Six of these hold a rolled sheet cover, 3 mm thick and 860 mm across outside, against a solid ring at the foot of a robot. Each spans two M6 threads in the ring, 7° apart on the cover's circle and at the same height; the cover's own holes there are 8 mm, to allow for rolling errors. The ring reaches 27 mm above the threads and the cover 390 mm, and the foot's face lies 53 mm below them. A fixed post leaves 10 mm free outside the cover. One half of the cover weighs 14 kg, is held by three clamps and may be leaned on with 500 N. They are taken off whenever the cables inside are serviced. The yearly need is 1,200.

Screw heads alone would sit on 8 mm holes and touch a curved sheet along a line. A plate rolled to the cover's 430 mm radius spreads the pull over its whole face and hides the play in the holes.

The load is small for M6, even with its lever. A push of 500 N at the cover's upper edge acts 363 mm above the ring's edge, and the screws hold 27 mm below that edge: 500 × 363 / 27 = 6.7 kN, or 1.1 kN on each of six. If one clamp took it all, its two screws would carry 3.4 kN each; a low-headed M6 of class 8.8 bears about 9 kN. What matters is that the sheet follows the plate and not the reverse, so the plate is 4 mm S235 over 3 mm sheet. With a low screw head it stands about 7 mm proud, inside the 10 mm allowed.

It covers 13° of arc, nearly 100 mm, and is 54 mm high, so its upper edge ends level with the ring and all of it has solid metal behind. Two 7 mm holes at ±3.5° take the screws. The plate is the same either way up, so it cannot be fitted wrongly. Laser cutting and rolling need no special tool.

The part in CadQuery (millimetres):

```python
"""Skirt clamp."""

import cadquery as cq

SKIRT_D = 860
CLAMP_PLATE = (13, 54, 4)
CLAMP_HOLE = 3.5

angle, high, t = CLAMP_PLATE
clamp = (
    cq.Workplane("XZ")
    .center(SKIRT_D / 2 + t / 2, 0)
    .rect(t, high)
    .revolve(angle, (-SKIRT_D / 2 - t / 2, 0, 0), (-SKIRT_D / 2 - t / 2, 1, 0))
    .rotate((0, 0, 0), (0, 0, 1), -angle / 2)
)

drill = cq.Workplane("YZ", origin=(SKIRT_D / 2, 0, 0)).circle(7 / 2).extrude(2 * t, both=True)
for s in (-1, 1):
    clamp = clamp.cut(drill.rotate((0, 0, 0), (0, 0, 1), s * CLAMP_HOLE))

result = clamp
```
